A technician closes this cap by hand over one end of a glass syringe; each pump has two. It sits on a fixed saddle 6 mm thick and 27 mm wide.

Datum: the syringe axis and the face toward the barrel.

- Saddle: its top face lies 0.1 mm below its seat's axis. Its half seat is 11.2 ±0.01 mm across and 4.5 mm deep, then 6.5 mm across.
- At the outlet end the cap must squeeze a steel land of 11.18 mm, 3 mm from the datum face. At the rear it presses a soft O-ring until cap and saddle touch.
- Thumb screws: M3 with 12 mm studs and a 6 mm shoulder, 10 mm each side of the axis and 3 mm from the datum face. They need about 4 mm of thread in the saddle.
- Load: finger-tight screws; at the outlet also the plunger's push of 45 N, which the syringe passes to the back walls of cap and saddle.
- 1,000 a year; handled often, indoors.

To squeeze the land, the cap must not reach the saddle first. Its lower face is cut 0.1 mm above its seat's axis, which leaves a 0.2 mm gap at the outlet. At the soft rear end the same gap simply closes.

The seat repeats the saddle's: 11.2 mm across, 4.5 mm deep, with a 6.5 mm throat. That tolerance calls for milling, and 6061-T6 with an anodised surface stands frequent handling. The wall behind the seat is 1.5 mm thick: even if the cap took all 45 N, the shear round its half circle would be only 1.7 MPa.

The top is 8 mm above the axis. That leaves 2.4 mm of metal over the seat and puts at least 3.9 mm of the 12 mm studs into the saddle. The screw holes are plain, 3.4 mm, so the cap settles on the syringe and not on the studs. The upper corners are rounded to 2 mm for the fingers.

The part in OpenSCAD (millimetres):

```openscad
// Clamp cap.

$fn = 96;

LEAD_IN = 0.3;
M3_CLEAR = 3.4;
CLAMP_T = 6;
CLAMP_W = 27;
CLAMP_CAP_H = 8;
CLAMP_CAP_R = 2;
CLAMP_GAP = 0.2;     // the gap stays open at the front, where the cap squeezes the outlet; the rear cap closes on its saddle
SEAM_R = 0.2;
SEAT_D = 11.2;
KNOB_Y = 10;
SEAT_DEPTH = 4.5;    // the seats' back walls trap the syringe
THROAT_D = 6.5;
eps = 0.01;

module cap_outline() {
    hull()
        for (side = [-1, 1]) {
            translate([side * (CLAMP_W / 2 - SEAM_R), CLAMP_GAP / 2 + SEAM_R])
                circle(SEAM_R);
            translate([side * (CLAMP_W / 2 - CLAMP_CAP_R), CLAMP_CAP_H - CLAMP_CAP_R])
                circle(CLAMP_CAP_R);
        }
}

// A round piece along x, from the half section's (place along the axis, diameter).
module round_piece(points) {
    rotate([0, 90, 0])
        rotate_extrude()
            polygon([for (p = points) [p[1] / 2, p[0]]]);
}

module clamp_seat() {
    round_piece([
        [-eps, 0],
        [-eps, SEAT_D + 2 * LEAD_IN],
        [0, SEAT_D + 2 * LEAD_IN],
        [LEAD_IN, SEAT_D],
        [SEAT_DEPTH, SEAT_D],
        [SEAT_DEPTH, THROAT_D],
        [CLAMP_T + eps, THROAT_D],
        [CLAMP_T + eps, 0]
    ]);
}

module cap() {
    difference() {
        rotate([90, 0, 90])
            linear_extrude(CLAMP_T)
                cap_outline();
        clamp_seat();
        for (side = [-1, 1])
            translate([CLAMP_T / 2, side * KNOB_Y, -eps])
                cylinder(h = CLAMP_CAP_H + 2 * eps, d = M3_CLEAR);
    }
}

cap();
```
